- Carries a robot's turning head, and its servo, inside the chest.
- Datum: the neck's axis, at the lower bearing's underside.
- Bearings: two, 25 x 37 x 7 mm, from 0 to 7 and from 10 to 17 mm up.
- Servo: body 40.4 x 20 mm, output downward, 36 mm to the left of the axis and 10.1 mm ahead of the body's rear end. Its ears lie against the underside, with holes 49.5 x 10 mm apart; its lead leaves at the rear end.
- Front: a flat steel frame 42.8 mm ahead, with fixing points 56 mm to each side, 13 mm up.
- Rear: the torso's back slides on from behind, with a slot 20 mm to each side, from -0.4 to 2.9 mm high, that starts 27 mm behind the axis.
- The gear below has a stop lug, 3.6 mm wide, reaching 21.5 mm out on the right. It rises from the gear's top face, 12.5 mm below the datum, to 1 mm below it. It must stop at 48 degrees each way.
- Room: 71 mm to each side, between the torso's screw wells; 25 mm up.
- Load: 12 N push on the head, 88 mm up; 0.49 N m at the stop.
- 2,000 a year.

A push on the head loads the upper bearing most: 12 N x 84.5 mm over 10 mm between the bearings' middles is 101 N. On a 37 x 7 mm seat that is 0.4 MPa, so ABS will do, and one injection moulding can hold bearings, servo and stop together.

Moulded seats would be neither round nor in line enough, so they are moulded with stock and bored to a light press. A shoulder between them sets both bearings' depth.

The base is a 2.5 mm plate with ribs. Two ears stand up against the steel frame for its screws, and a tail enters the torso's slots, so the bracket is held at both ends.

The servo goes into an opening from below, on four screw bosses, with a notch for its lead. An 8 mm skirt hangs below the lower bearing. Its gap lets the lug swing 48 degrees each way.

The model, in CadQuery:

```python
"""Neck bracket. Its bearings are shut in between its own shoulders and those of the gear and the neck."""

import math
import cadquery as cq

WALL = 2.5
RIB_DRAFT, PIN_DRAFT = 0.6, 0.52
RIB = 1.4
SCREW, SMALL_SCREW = 2.9, 2.2  # thread-forming screws
PILOT = {SMALL_SCREW: 1.7}
PRESS, SEAT_LEAD = 0.08, 0.5  # bearing seats are cut to a press with a lead-in
TORSO_Z = 800
FRAME_Z, FRAME_SHEET = 44, 1.2
FRAME_SCREWS = [(56, 110), (56, -4)]
NECK_Z = 897
NECK_BEARING = (25, 37, 7)  # 6805
NECK_BEARINGS = (0, 10)
NECK_MODULE, NECK_TEETH, SERVO_TEETH = 1, 44, 28  # the stop is met at 75 of the servo's 90 degrees
SERVO_X = NECK_MODULE * (NECK_TEETH + SERVO_TEETH) / 2
SERVO_HOLES = [(SERVO_X + x, y) for x in (-5, 5) for y in (-34.85, 14.65)]  # standard servo, 49.5 x 10
SERVO_END = 10.1
SERVO_NOTCH = 5
NECK_STOP = 48
STOP_LUG, STOP_SKIRT = (21.5, 3.6), 8  # reach and width; height


def tan(angle):
    return math.tan(math.radians(angle))


def peg(x, y, z0, z1, d, draft):
    """A round from z0, where it is d across, to z1; it widens by the draft."""
    length = abs(z1 - z0)
    cone = cq.Solid.makeCone(d / 2, d / 2 + length * tan(draft), length, cq.Vector(x, y, z0), cq.Vector(0, 0, z1 - z0))
    return cq.Workplane(obj=cone)


def rib(x0, x1, y0, y1, tip, root, draft=RIB_DRAFT):
    """A wall that has these sizes at its tip and thickens toward its root."""
    length, width = abs(x1 - x0), abs(y1 - y0)
    growth = 2 * abs(root - tip) * tan(draft)
    return (
        cq.Workplane("XY", origin=((x0 + x1) / 2, (y0 + y1) / 2, root))
        .rect(length + growth, width + growth)
        .workplane(offset=tip - root)
        .rect(length, width)
        .loft(ruled=True)
    )


BRACKET_FACE = FRAME_SHEET - FRAME_Z
EAR_Z = TORSO_Z + FRAME_SCREWS[0][1] - NECK_Z
TUBE_TOP = NECK_BEARINGS[1] + NECK_BEARING[2]


def stop_skirt():
    """A ring under the bracket, open where the gear's lug swings."""
    reach, width = STOP_LUG
    sine, cosine = math.sin(math.radians(NECK_STOP)), math.cos(math.radians(NECK_STOP))
    apex = width / 2 / sine
    far_x, far_y = apex - 2 * reach * cosine, 2 * reach * sine
    wedge = [(apex, 0), (far_x, far_y), (far_x, -far_y)]
    opening = (
        cq.Workplane("XY")
        .polyline(wedge)
        .close()
        .workplane(offset=-STOP_SKIRT)
        .center(STOP_SKIRT * tan(1) / sine, 0)  # drafted sides
        .polyline(wedge)
        .close()
        .loft(ruled=True)
    )
    ring = peg(0, 0, 0, -STOP_SKIRT, 2 * reach, -1).cut(peg(0, 0, 0, -STOP_SKIRT, NECK_BEARING[1] + 1.4, 1))
    return ring.cut(opening)


(_, outside, width), (x, _) = NECK_BEARING, FRAME_SCREWS[0]

half = [(x + 7, BRACKET_FACE), (x + 7, -22), (47, 22), (24, 34)]
bracket = (
    cq.Workplane("XY")
    .polyline(half + [(-px, py) for px, py in reversed(half)])
    .close()
    .extrude(WALL)
)
bracket = bracket.edges("|Z").filter(lambda e: e.Center().y > 0).fillet(6)
bracket = bracket.edges("|Z").filter(lambda e: -23 < e.Center().y < -21).fillet(8)
bracket = bracket.edges("|Z").edges("<Y").fillet(1)

bracket = bracket.union(peg(0, 0, TUBE_TOP, WALL, outside + 5, RIB_DRAFT)).union(stop_skirt())
for way in (1, -1):
    bracket = bracket.union(
        rib(way * (x - 5.5), way * (x + 5.5), BRACKET_FACE, BRACKET_FACE + WALL - 0.06, EAR_Z + 5, WALL)  # ear
    )
    bracket = bracket.union(rib(way * (x + 4), way * (x + 5.4), BRACKET_FACE + 1, -24, EAR_Z - 3, WALL))

bracket = bracket.cut(cq.Workplane("XY", origin=(0, BRACKET_FACE - 5, 0)).box(200, 10, 100))
bracket = bracket.cut(
    cq.Workplane("XZ", origin=(0, BRACKET_FACE, EAR_Z))
    .pushPoints([(x, 0), (-x, 0)])
    .circle((SCREW + 0.4) / 2)
    .extrude(-(WALL + 1))
)

bracket = bracket.union(rib(-RIB / 2, RIB / 2, BRACKET_FACE + 1, 32, 10, WALL))
bracket = bracket.union(rib(-x + 2, 0, -22, -22 + RIB, 8, WALL))

for px, py in SERVO_HOLES:
    bracket = bracket.union(peg(px, py, 8, WALL, 2.1 * SMALL_SCREW, RIB_DRAFT))
    bracket = bracket.cut(peg(px, py, 8, 0, PILOT[SMALL_SCREW] + 0.08, -PIN_DRAFT))

servo_y0, servo_y1 = -30.55, SERVO_END + 0.25
bracket = bracket.cut(
    cq.Workplane("XY")
    .moveTo(SERVO_X, (servo_y0 + servo_y1) / 2)
    .rect(20.5, servo_y1 - servo_y0)
    .extrude(WALL)  # standard servo, 40.4 x 20
)
bracket = bracket.cut(
    cq.Workplane("XY")
    .moveTo(SERVO_X, SERVO_END + SERVO_NOTCH / 2)
    .rect(SERVO_NOTCH, SERVO_NOTCH)
    .extrude(WALL)
)

# both bearing seats and the shoulder between them
seat, shoulder = (outside - PRESS) / 2, (outside - 2.4) / 2
bore = (
    cq.Workplane("XZ")
    .polyline([
        (0, 0),
        (seat + SEAT_LEAD, 0),
        (seat, SEAT_LEAD),
        (seat, width),
        (shoulder, width),
        (shoulder + (NECK_BEARINGS[1] - width) * tan(1), NECK_BEARINGS[1]),
        (seat, NECK_BEARINGS[1]),
        (seat, TUBE_TOP - SEAT_LEAD),
        (seat + SEAT_LEAD, TUBE_TOP),
        (0, TUBE_TOP),
    ])
    .close()
    .revolve(360, (0, 0, 0), (0, 1, 0))
)
bracket = bracket.cut(bore)

result = bracket
```
